This plate links a toy robot's rocking trunk to its swinging leg. It turns on a 3 mm steel hip pin, our datum, between collars 3.6 mm apart. Two headed steel guide pins on the trunk let it slide up and down; at mid-travel they stand at x = −14.7, z = 31.2 and x = −24.7, z = −9.8. Their journals are 5.9 mm in diameter and 3.9 mm long, under 8 mm heads. The stroke is 4.8 mm each way, about 65 times a minute, without grease, and the plate must never lock on its guides. It may carry up to 2.5 N at the hip; 2,000 are needed a year.

Locking is the risk here, because the hip pulls about 20 mm to one side of the guides. With the guides 41 mm apart in height, it takes a friction of 41/(2 × 20) = 1.0 to jam, and plywood on steel stays well below that. So the plate can be laser-cut from 3 mm plywood and needs no bushes.

Each slot is 6.3 mm wide, for 0.4 mm of play, and allows 6 mm each way, 1.2 mm more than the stroke. The 8 mm heads still overlap its edges.

An ear of 5 mm radius surrounds the hip's 3.3 mm hole and leaves 3.35 mm of wood. A lower tab goes down to 22.5 mm below the hip, so 3.6 mm remains under the lower slot. The upper part is 29 mm wide and rises 64 mm above the hip.

The part in build123d (millimetres):

```python
"""Right thigh. About the hip, lying flat: its y is the brief's z. Two slots slide on the trunk's guide pins."""

import math
from build123d import *

PLY = 3
PIN_TURN = 3.3
SLOT_W = 6.3  # guide slots, for 5.9 mm journals
BASE_TOP = 18
ANKLE_X = 58
TRUNNION_D = 4
ANKLE_Z = BASE_TOP + TRUNNION_D / 2
LEAN = 2.3
HIP_IN, HIP_UP = 4, 83
RIGHT_GUIDES = ((36, 134), (26, 93))  # x, z from the robot's middle at ground level; so far apart that only a friction of 1 would lock the thigh
RIGHT_TRAVEL = 6  # each way: 4.8 of stroke and 1.2 to spare; the slot is lengthened for that, and keeps its width below the pin


def polar(radius, degrees):
    return (radius * math.cos(math.radians(degrees)), radius * math.sin(math.radians(degrees)))


def outline(*corners):
    """A flat shape through corners (x, y), or (x, y, radius) where they are rounded."""
    with BuildSketch() as shape:
        Polygon(*[corner[:2] for corner in corners], align=None)
        for x, y, radius in (corner for corner in corners if len(corner) == 3):
            fillet(shape.vertices().sort_by_distance((x, y, 0))[0], radius)
    face = shape.face()
    return face if face.normal_at().Z > 0 else -face


HIP_X = ANKLE_X - polar(HIP_IN, LEAN)[0] - polar(HIP_UP, LEAN)[1]
HIP_Z = ANKLE_Z - polar(HIP_IN, LEAN)[1] + polar(HIP_UP, LEAN)[0]

left, right, top, ear = -36.5, -7.3, 64.3, 5
with BuildPart() as thigh:
    with BuildSketch():
        add(outline((left, -8, 6), (-30, -22.5, 4), (-13, -22.5, 3), (-13, -8, 4), (0, -ear), (0, ear), (right, ear, 2), (right, top, 11), (left, top, 11)))
        Circle(ear)
        Circle(PIN_TURN / 2, mode=Mode.SUBTRACT)
        with Locations(*[(x - HIP_X, z - HIP_Z) for x, z in RIGHT_GUIDES]):
            SlotCenterToCenter(2 * RIGHT_TRAVEL, SLOT_W, rotation=90, mode=Mode.SUBTRACT)
    extrude(amount=PLY)

result = thigh.part
```
